A toothed ring is wanted for a 30:1 worm gearbox made 30,000 times a year, one in each. It meshes with a nitrided steel worm: one start, right hand, module 2, 20° pressure angle, lead 6.316 mm, with diameters of 19.68 mm at the pitch, 23.68 mm at the tip and 14.68 mm at the root. The worm's axis crosses at right angles, 40 mm from the ring's axis and level with its middle plane.

The ring sits on an iron hub with a 38 u6 seat, from a 43 mm collar 7 mm on one side of that plane to 11 mm on the other. A key 6 mm wide and 18 mm long, centred on the plane, stands 2.5 mm out of the seat. The case leaves a 68 mm bore.

It carries 44 Nm at 47 rpm and 84 Nm at stall, both ways, sliding in oil at about 1.4 m/s.

Sliding against hard steel calls for tin bronze. CuSn12 comes as spun-cast tube, which suits a ring, and the bore, seating face and throat are turned in one chucking.

Thirty teeth on a 60.3 mm pitch circle fill the centre distance. The face is 14 mm wide, so it wraps about 72° of the worm, and the flanks follow the thread all the way across. Straight teeth would meet it at a point. There is 0.14 mm of clearance between the flanks. A single tooth, 3.0 mm thick at the pitch line, takes the stall's 2,790 N at 66 MPa.

The 38 H7 bore presses onto the hub, with a through keyway 2.8 mm deep that can be broached. About 5.5 mm of bronze remains between keyway and tooth roots. The outside is 65 mm, 1.5 mm clear of the case all round.

The roots are round, for a ball cutter. Milling takes an estimated hour a wheel, too long for this volume; a radially fed hob is the way on.

The part in CadQuery (millimetres):

```python
"""Worm wheel. The teeth wrap the worm across the whole face and have fully rounded roots"""

from math import asin, atan, cos, degrees, hypot, pi, radians, sin, sqrt, tan
import cadquery as cq

CENTRES = 40
HUB_KEY = 6
RIM_BORE = 38
KEYWAY_DEPTH = 2.8
MODULE, TEETH, PRESSURE_ANGLE, BACKLASH = 2, 30, 20, 0.14
WORM_PITCH_D = 19.68
LEAD_ANGLE = degrees(asin(MODULE / WORM_PITCH_D))
LEAD = pi * MODULE / cos(radians(LEAD_ANGLE))
WORM_TIP_R, WORM_ROOT_R = WORM_PITCH_D / 2 + MODULE, WORM_PITCH_D / 2 - 1.25 * MODULE
WHEEL_PITCH_R = TEETH * LEAD / (2 * pi)
WHEEL_D, WHEEL_W, WHEEL_CHAMFER = 65, 14, 0.5
THROAT_R = CENTRES - WHEEL_PITCH_R - MODULE
GAP_ROOT_R = WORM_TIP_R + MODULE / 3


def polar(r, angle):
    return r * cos(radians(angle)), r * sin(radians(angle))


def wrapped_flank(z, side):
    """The flank that the worm's thread rolls out, z from the wheel's middle."""
    slope, rise = tan(radians(PRESSURE_ANGLE)), LEAD / (2 * pi)
    deepest, points = sqrt(WORM_TIP_R ** 2 - z ** 2), []
    for k in range(6):
        reach = deepest + (WORM_ROOT_R + 0.3 - deepest) * k / 5
        r, up = hypot(reach, z), CENTRES - reach
        thread = rise * atan(z / reach) + side * (LEAD / 4 + BACKLASH / 2 - (r - WORM_PITCH_D / 2) * slope)
        contact = (WHEEL_PITCH_R - up) / (rise * z / r ** 2 + side * slope * reach / r)
        points.append(polar(hypot(contact, up), degrees(atan(contact / up) + (thread - contact) / WHEEL_PITCH_R)))
    return points


sections, bore, face = [], RIM_BORE / 2, WHEEL_W / 2
for z in (k * (face + 0.2) / 4 for k in range(-4, 5)):
    left, right = (wrapped_flank(z, side) for side in (-1, 1))
    middle = ((left[0][0] + right[0][0]) / 2, (left[0][1] + right[0][1]) / 2)
    root = polar(CENTRES - sqrt(GAP_ROOT_R ** 2 - z ** 2), degrees(atan(middle[1] / middle[0])))
    outline = (
        cq.Workplane("XY", origin=(0, 0, z))
        .spline(left)
        .lineTo(*right[-1])
        .spline(right[::-1])
        .threePointArc(root, left[0])
        .close()
    )
    sections.append(outline.val())
gap = cq.Solid.makeLoft(sections)
gaps = cq.Workplane("XY").polarArray(0, 0, 360, TEETH).eachpoint(lambda loc: gap.moved(loc))

throat = (
    cq.Workplane("XZ")
    .moveTo(CENTRES, 0)
    .circle(THROAT_R)
    .revolve(360, (0, 0, 0), (0, 1, 0))
)
keyway = cq.Workplane("XY", origin=(-(bore + KEYWAY_DEPTH), 0, 0)).box(
    bore + KEYWAY_DEPTH, HUB_KEY, WHEEL_W, centered=(False, True, True)
)
wheel = (
    cq.Workplane("XY", origin=(0, 0, -face))
    .circle(WHEEL_D / 2)
    .circle(bore)
    .extrude(WHEEL_W)
    .edges("%CIRCLE")
    .chamfer(WHEEL_CHAMFER)
    .cut(throat)
    .cut(keyway)
    .cut(gaps)
)

result = wheel
```
